- Takes the current of a battery module from its last cell to the plus terminal in the front panel: 100 A at most.
- Datum: centre of the cell pole's top face; x to the right, y to the rear, z up.
- Pole: aluminium, 16 mm across, facing up. The lead is laser welded to it. A thin sensing wire is welded on top, 7 mm behind the pole's centre.
- Terminal: an upright face 22 mm square that looks to the rear, centred at x = -55.8, y = -124.5, z = 20.2. An M8 bolt with an 18 mm conical washer clamps the lead there, and must stay tight for years without care.
- A steel bulkhead crosses below at y = -34, with its top at z = -8.8.
- Beside the pole, other live strips begin at x = -40 and x = 39.
- Closed case, 5 to 40 °C.
- 2,400 a year, without a special tool.

One end is welded and the other bolted, and the bolt decides the alloy. Soft aluminium would creep under the washer and let the joint loosen. Hard 6101-T6 holds the clamping force and still conducts well. Nickel plating keeps the bolted face from oxidising, while the pad on the pole stays bare for welding.

The lead is laser cut from 2 mm sheet and bent once. It runs level from the pole, 8.8 mm above the bulkhead, and steps 55.8 mm sideways on the way. It then turns up against the terminal. The strip keeps its width of 24 mm through the slanted part: 100 A / 48 mm² = 2.1 A/mm². Across the 9 mm bolt hole 30 mm² remain, or 3.3 A/mm² at worst.

The bend has an inside radius of 6 mm, three times the thickness, because the hard temper would crack in a tight one. The washer still lies wholly on flat metal, 3 mm above the bend. Near the pole, 27 mm or more remain to the other live strips.

Without a hole, the lead would hide the pole from the welder: it reaches at least 11 mm from the pole's centre on every side, and the pole only 8 mm. So the pad has a 4 mm hole over the pole's centre to sight it through, as the module's other welded strips have. Beside that hole 40 mm² remain, more than at the bolt.

The part in build123d (millimetres):

```python
"""Plus lead. From the last cell's pole to the back of the plus terminal.

Drawn in the module's coordinates, with the axes as in the brief; the brief's datum lies at (-77.2, 138.5, 123.8).
"""

from build123d import *

THIN = 1.2
MODULE_Z = (3.5, 173.5)
TRAY_FLOOR = MODULE_Z[0] + THIN
CELL = (50, 160, 116)
CELL_POLES = 97
POLE_H = 2.6
CELL_PAD = (1.1, 154, 110)  # silicone foam of 1.5 between the cells, squeezed to 1.1
CELL_PITCH = CELL[0] + CELL_PAD[0]
ROW_CELLS, ROW_PITCH, STACK_Y, LINER_T = 8, 162, 268, 0.5
CELL_Z = TRAY_FLOOR + LINER_T
LINK_Z = CELL_Z + CELL[2] + POLE_H
LINK_W = 24
LINK_T = 2
TERMINAL_X = (-133, 125)
TERMINAL_Z = 144
TERMINAL_BACK = 14
Y = Vector(0, 1, 0)
Z = Vector(0, 0, 1)
CUT = Mode.SUBTRACT
STANDING = (Align.CENTER, Align.CENTER, Align.MIN)


def about(size, middle=0):
    return middle - size / 2, middle + size / 2


def on(point, way):
    """A place at the point, with its z axis along the way."""
    return Location(Plane(Vector(point), z_dir=way))


def bosses(points, way, d, length, mode=Mode.ADD):
    with Locations(*[on(p, way) for p in points]):
        Cylinder(d / 2, length, align=STANDING, mode=mode)


def holes(points, way, d, depth):
    bosses(points, way, d, depth, CUT)


def run(section, axis, span, mode=Mode.ADD):
    """Extrudes a sketch over a span of "x" (drawn in y, z), "y" (in x, z) or "z" (in x, y)."""
    plane = {"x": Plane.YZ.offset(span[0]), "y": Plane.XZ.offset(-span[1]), "z": Plane.XY.offset(span[0])}[axis]
    extrude(plane * section, amount=span[1] - span[0], dir=plane.z_dir, mode=mode)


def folded(line, t, r=None):
    """The section of a folded sheet. The metal lies to the left of the line."""
    line, r = [Vector(p) for p in line], r or t
    ways = [(b - a).normalized() for a, b in zip(line, line[1:])]
    turns = list(zip([ways[0], *ways], [*ways, ways[-1]]))
    far = [p + Z.cross(a + b) * (t / (1 + a.dot(b))) for p, (a, b) in zip(line, turns)]
    with BuildSketch() as section:
        Polygon(*line, *reversed(far), align=None)
        for p, q, (a, b) in list(zip(line, far, turns))[1:-1]:
            inside, outside = (q, p) if a.cross(b).Z > 0 else (p, q)
            fillet(section.vertices().sort_by_distance(inside)[0], r)
            fillet(section.vertices().sort_by_distance(outside)[0], r + t)
    return section.sketch


def cell_x(k):
    return (k - (ROW_CELLS - 1) / 2) * CELL_PITCH - CELL_PAD[0] / 2


def pole_y(row, end):
    """Row and end are -1 at the front and 1 at the rear."""
    return STACK_Y + row * ROW_PITCH / 2 + end * CELL_POLES / 2


PLUS_CELL = 2

a, b, half, end = TERMINAL_X[0], cell_x(PLUS_CELL), LINK_W / 2, pole_y(-1, -1) + 11
with BuildPart() as lead:
    run(folded([(TERMINAL_BACK, TERMINAL_Z + half), (TERMINAL_BACK, LINK_Z), (40, LINK_Z)], LINK_T, 3 * LINK_T), "x", about(LINK_W, a))
    with BuildSketch(Plane.XY.offset(LINK_Z)):
        Polygon((a - half, 40), (a + half, 40), (a + half, 52), (b + half, 102), (b + half, end), (b - half, end), (b - half, 113), (a - half, 63), align=None)
    extrude(amount=LINK_T)
    holes([(a, TERMINAL_BACK, TERMINAL_Z)], Y, 9, LINK_T)
    holes([(b, pole_y(-1, -1), LINK_Z)], Z, 4, LINK_T)  # the welder sights the pole through this

result = lead.part
```
